- Drives a servo's output wheel, so it carries the highest tooth force in the train: 76 N at stall, 25 N in steady use.
- Datum: axis of a fixed 1.0 pin, z 0 on the gear deck, mm.
- It stands on another gear's top face at z 2.8. A fixed ceiling is at z 7.6; leave 0.1 of float.
- Driver: 11 teeth, module 0.25, 20 degrees, shift +0.75, tip 3.55, 5.35 away, z 2.4 to 4.5.
- Output wheel: 28 teeth, module 0.3, shift -0.71, tip 8.54, on the driver's axis, z 4.6 to 7.3. Keep 0.2 from its underside after the float.
- Reductions 2.9 in and 3.5 out; 94 mN m, 360 rpm, greased.
- 30,000 needed yearly; the shop cannot hob below module 0.3.

The pinion decides the material. With 76 N on a 2.7 face, its flanks see about 1,860 MPa at stall and 1,070 MPa in steady use, so it has to be case-hardened steel. Its 8 teeth follow from 28 / 3.5, with a shift of +0.55 against undercut.

The wheel has 32 teeth of module 0.25, too fine for the hob. Both are therefore moulded as one piece by metal injection, and the bore is reamed to 1.01. Between bore and tooth root the pinion keeps 0.48 of steel.

The wheel is 1.5 wide, which leaves 0.3 under the output wheel: 0.1 of float and the gap of 0.2. Its strong negative shift makes slim teeth, so each flank has a root fillet of 0.18. The pinion is 3.2 long and covers the output wheel at both ends of the float. The total height is 4.7.

The part in CadQuery (millimetres):

```python
"""Third gear. Its underside is z = 0 here, which is z 2.8 above the gear deck."""

import math
import cadquery as cq

WHEEL_3 = dict(module=0.25, count=32, shift=-0.85, tip_d=8.08, backlash=0.025, root_fillet=0.18)
PINION_4 = dict(module=0.3, count=8, shift=0.55, tip_d=3.23)
PRESSURE_ANGLE = 20
PIN_D = 1
RUNNING_PLAY = 0.01
BORE_LEAD = 0.1
WHEEL_1_B, WHEEL_2_B, WHEEL_3_B, WHEEL_4_B = 0.8, 1.1, 1.5, 2.7  # face widths
THRUST_H = 0.2
END_FLOAT, WHEEL_GAP = 0.1, 0.2
GEAR_1_Z = THRUST_H
GEAR_2_Z = GEAR_1_Z + WHEEL_1_B + END_FLOAT + WHEEL_GAP
GEAR_3_Z = GEAR_2_Z + WHEEL_2_B + 2 * END_FLOAT + WHEEL_GAP
OUTPUT_Z = GEAR_3_Z + WHEEL_3_B + END_FLOAT + WHEEL_GAP
STOP_Z = OUTPUT_Z + WHEEL_4_B + END_FLOAT + WHEEL_GAP  # the fixed ceiling, measured from the gear deck
GEAR_3_H = STOP_Z - END_FLOAT - GEAR_3_Z


def polar(radius, degrees):
    return radius * math.cos(math.radians(degrees)), radius * math.sin(math.radians(degrees))


def gear_outline(module, count, shift, tip_d, backlash=0, root_fillet=0):
    """Involute teeth with round roots; the first tooth points along +X."""
    angle = math.radians(PRESSURE_ANGLE)
    pitch_r, tip_r = module * count / 2, tip_d / 2
    base_r, root_r = pitch_r * math.cos(angle), pitch_r - (1.25 - shift) * module
    foot_r = root_r + module / 8
    thickness = module * (math.pi / 2 + 2 * shift * math.tan(angle)) - backlash

    def half(radius):
        roll = math.acos(min(1, base_r / radius))
        return math.degrees(thickness / (2 * pitch_r) + math.tan(angle) - angle - math.tan(roll) + roll)

    start_r = max(base_r, foot_r)
    flank = [start_r + (tip_r - start_r) * share for share in (0, 0.15, 0.4, 0.7, 1)]
    if start_r - foot_r < module / 4:
        foot_r = start_r
    pitch = 360 / count
    path = cq.Workplane("XY").moveTo(*polar(foot_r, -half(foot_r)))
    for at in (k * pitch for k in range(count)):
        rising = [polar(r, at - half(r)) for r in flank]
        falling = [polar(r, at + half(r)) for r in reversed(flank)]
        if foot_r < start_r:
            path = path.lineTo(*rising[0])
        path = (
            path.spline(rising[1:], includeCurrent=True)
            .threePointArc(polar(tip_r, at), falling[0])
            .spline(falling[1:], includeCurrent=True)
        )
        if foot_r < start_r:
            path = path.lineTo(*polar(foot_r, at + half(foot_r)))
        path = path.threePointArc(polar(root_r, at + pitch / 2), polar(foot_r, at + pitch - half(foot_r)))
    outline = cq.Sketch().face(path.close().val())
    if root_fillet:
        outline = (
            outline.vertices()
            .filter(lambda v: math.hypot(v.X, v.Y) < foot_r + 0.01)
            .fillet(root_fillet)
            .reset()
        )
    return outline


wheel = WHEEL_3
wheel_b = WHEEL_3_B
pinion = PINION_4
height = GEAR_3_H
bore_d = PIN_D + RUNNING_PLAY

gear = cq.Workplane("XY").placeSketch(gear_outline(**wheel)).extrude(wheel_b)
gear = gear.union(
    cq.Workplane("XY", origin=(0, 0, wheel_b)).placeSketch(gear_outline(**pinion)).extrude(height - wheel_b)
)
gear = gear.faces("<Z").workplane(origin=(0, 0, 0)).cskHole(bore_d, bore_d + 2 * BORE_LEAD, 90)

result = gear
```
